Cooling air for an 800 W power supply enters through its connector end. This part closes that end above the circuit board.

Axes: x from the case's left side, y from its fan end, z from its underside.

- The case ends at y = 185.
- Left wall: inner face x = 0.8, with holes for M3 screws from outside at y = 180, z = 17 and 32.8.
- Right wall: inner face x = 67.7, with seats for 3 mm rivets at the same y and z.
- A lip of the case stands inside the right wall, x = 66.9 to 67.7, up to z = 9.
- The board's top is at z = 5.6 and runs out under the part; the lid's underside is at z = 39.4, and the lid bends down into the right wall with an inner radius of 0.8 mm.
- Air: 3.1 l/s at up to 55 °C, through at least 1000 mm² of openings.
- A 6 mm rod mustn't enter.
- 200,000 pieces a year.

Open area and rod size set the pattern: 50 square holes of 4.8 mm in ten columns and five rows. With their rounded corners they open 1125 mm², so 3.1 l/s enters at 2.8 m/s. Square holes leave straight 1 mm webs and more opening than round ones at the same pitch.

The part is a shallow U of 0.8 mm galvanised steel, pierced and bent in a progressive die. Its two flanges reach 8.5 mm forward along the case walls and also tie them together. The left flange has drawn collars tapped M3, because the plain sheet is too thin for a thread. The right flange has plain 3.1 mm rivet holes.

The lower edge at z = 6.6 clears the board by 1 mm. At the right, the lowest part of the flange and its bend are cut away up to z = 10, so the grille passes the case's lip.

The right flange is also cut away at the top. The lid's bend begins at z = 38.6, and at the grille's top, z = 39.2, it stands 0.27 mm in from the wall, so a flange of full height couldn't lie flat. The right flange and its bend (x above 66.1) therefore end at z = 38.4, 0.2 mm below the lid's bend.

The part in FreeCAD (millimetres):

```python
"""Rear grille."""

import FreeCAD as App
import Part
from FreeCAD import Vector

W = 68.5
L = 185
T = 0.8  # sheet, and its inner bend radius
BEND = 2 * T
LIP_TOP = 9
SCREW_D = 3
COLLAR = 1
RIVET_HOLE = 3.1
GRILLE_FIXINGS = [(180, 17), (180, 32.8)]
GRILLE_Z, GRILLE_FLANGE = (6.6, 39.2), 8.5
FLANGE_TOP = 38.4  # the right flange ends below the lid's bend
VENT, VENT_PITCH, VENTS = 4.8, 5.8, (10, 5)

X = Vector(1, 0, 0)


def span(xs, ys, zs):
    """A box between limits."""
    return Part.makeBox(
        xs[1] - xs[0], ys[1] - ys[0], zs[1] - zs[0], Vector(xs[0], ys[0], zs[0])
    )


def round_back(box, radius):
    """Round the two upright edges at the back of a box."""
    middle = box.BoundBox.Center.y
    edges = [
        e for e in box.Edges if e.BoundBox.ZLength > 1 and e.BoundBox.YMin > middle
    ]
    return box.makeFillet(radius, edges)


def tap_collars(part, x, places):
    """Drawn M3 collars that stand on the inner face of the left flange."""
    for y, z in places:
        collar = Part.makeCylinder((SCREW_D + T) / 2, COLLAR, Vector(x, y, z), X)
        hole = Part.makeCylinder(SCREW_D / 2, 2 * COLLAR, Vector(x - COLLAR, y, z), X)
        part = part.cut(hole).fuse(collar.cut(hole))
    return part


tip = L - GRILLE_FLANGE
outside = round_back(span((T, W - T), (tip, L), GRILLE_Z), BEND)
inside = round_back(span((2 * T, W - 2 * T), (tip, L - T), GRILLE_Z), T)
grille = outside.cut(inside)
grille = grille.cut(span((W - T - BEND, W), (tip, L), (0, LIP_TOP + 1)))
grille = grille.cut(span((W - T - BEND, W), (tip, L), (FLANGE_TOP, GRILLE_Z[1] + 1)))

columns, rows = VENTS
first_x = W / 2 - (columns - 1) * VENT_PITCH / 2 - VENT / 2
first_z = sum(GRILLE_Z) / 2 - (rows - 1) * VENT_PITCH / 2 - VENT / 2
vent = Part.makeBox(VENT, T, VENT, Vector(first_x, L - T, first_z))
vent = vent.makeFillet(0.8, [e for e in vent.Edges if e.BoundBox.YLength > T / 2])
vents = [
    vent.translated(Vector(i * VENT_PITCH, 0, j * VENT_PITCH))
    for i in range(columns)
    for j in range(rows)
]
rivet_holes = [
    Part.makeCylinder(RIVET_HOLE / 2, T, Vector(W - 2 * T, y, z), X)
    for y, z in GRILLE_FIXINGS
]
grille = grille.cut(vents + rivet_holes)

result = tap_collars(grille, 2 * T, GRILLE_FIXINGS)
Part.show(result)
```
